- Driving member of a roller lock that holds a robotic finger closed. Turned either way, it must first push the wedged rollers free, then carry the cam along.
- Datum: front face of the drive plate, forward positive, mm.
- Drive gear: 3 mm bore with a set screw, from -3.05 to -11.85.
- Sealed ball bearing, 4 mm bore, from 0.1 to 2.6.
- Fixed ring: bore 15 from 2 forward, closed by a lid at 7.6.
- Cam from 4.5 to 7.5, reaching 4.2 either way from the axis along y, with two notches 2.8 wide there, open outward from radius 2.5.
- Four rollers, 3 × 3 mm, centred on radius 6 at 31° to either side of the ±x axis. A 1.6 mm spring spreads each pair, at x=±5.14, and must not escape outward.
- Torque 0.5 N m; the chamber is greased.
- 90 yearly.

The order of events sets the shape: rollers first, cam second. I turn shaft and disc from quenched and tempered 42CrMo4 bar, then mill the prongs, so no hardening can distort them.

The disc is 14.4 mm across and 1.5 thick, behind the cam. Two curved prongs rise 3 mm from it between radius 5.7 and 7.2. At rest each stands 2.5° from its rollers. A stem 2 mm wide runs inward from each prong into the cam's 2.8 mm notch, and touches after about 5°. By then the rollers are free.

Two small lugs at radius 6.3, across the ±x axis, keep the springs in.

The shaft is 3.98 mm in the bearing and 2.98 mm in the gear, with a 0.4 mm flat for its set screw. Even counted on the 2.59 mm circle that fits inside the flatted section, 0.5 N m gives 16 × 500 / (π × 2.59³) = 147 MPa in shear, well within this steel. The finish is blackening.

The model, in CadQuery:

```python
"""Lock input."""

import math
import cadquery as cq

GEAR_PLATE_Y, DRIVE_Y = 18.5, 21.5  # the gear plate's faces
GEAR_HUB = 3.6
GEAR_W = 3
GEAR_SHOULDER = 0.2
MOTOR_SHAFT = 3
FLAT = 0.4
LOCK_BORE = 15
NOSE = -2.4
CHAMBER = 2
PRONGS = 4.4
ROLLER_D = 3
ROLLER_ANGLE = 31
FREE_PLAY = 2.5
MF74_BORE, MF74_RIM = 4, 0.6
MF85_WIDTH = 2
SLIP = 0.02


def block(xs, ys, zs):
    size = [abs(b - a) for a, b in (xs, ys, zs)]
    return cq.Workplane("XY").box(*size, centered=False).translate((min(xs), min(ys), min(zs)))


def flat(d, z0, z1, depth=FLAT):
    return block((-d, d), (d / 2 - depth, d), (z0, z1))


def turn(profile):
    """Revolves an outside profile, given as (radius, z) with z rising."""
    points = [(0, profile[0][1]), *profile, (0, profile[-1][1])]
    return cq.Workplane("XZ").polyline(points).close().revolve(360, (0, 0), (0, 1))


STUB_Z = GEAR_HUB + GEAR_W + GEAR_SHOULDER
INPUT_END, INPUT_R = GEAR_PLATE_Y - DRIVE_Y - (STUB_Z + MF85_WIDTH), LOCK_BORE / 2 - 0.3
SEAT_R = (MF74_BORE - SLIP) / 2
INPUT_FLAT = (INPUT_END, NOSE - 1.1)
LOCK_INPUT = [(1.19, INPUT_END), ((MOTOR_SHAFT - SLIP) / 2, INPUT_END + 0.3), ((MOTOR_SHAFT - SLIP) / 2, NOSE - 0.5), (1.7, NOSE - 0.5), (SEAT_R, NOSE - 0.2),
              (SEAT_R, CHAMBER + MF74_RIM), (2.4, CHAMBER + MF74_RIM), (2.4, PRONGS - 1.5), (INPUT_R, PRONGS - 1.5), (INPUT_R, PRONGS)]
PRONG_H, PRONG_STEM, PRONG_INNER = 3, 2, 5.7

touch = ROLLER_ANGLE + math.degrees(math.asin(ROLLER_D / (LOCK_BORE - ROLLER_D))) + FREE_PLAY
part = turn(LOCK_INPUT)
for inner, start, span in ((PRONG_INNER, touch, 180 - 2 * touch), (6.3, -9, 18)):  # the prongs, and the lugs that keep the springs in
    sector = (
        cq.Workplane("XZ")
        .moveTo(inner, PRONGS)
        .rect(INPUT_R - inner, PRONG_H, centered=False)
        .revolve(span, (0, 0), (0, 1))
    )
    for angle in (start, start + 180):
        part = part.union(sector.rotate((0, 0, 0), (0, 0, 1), angle))
for side in (-1, 1):
    part = part.union(block((-PRONG_STEM / 2, PRONG_STEM / 2), (side * 3.1, side * (PRONG_INNER + 0.5)), (PRONGS, PRONGS + PRONG_H)))
part = (
    part.edges("|Z")
    .filter(lambda e: abs(abs(e.Center().x) - PRONG_STEM / 2) < 0.01 and abs(e.Center().y) > 5)
    .fillet(1.05)
)

result = part.cut(flat(MOTOR_SHAFT, *INPUT_FLAT))
```
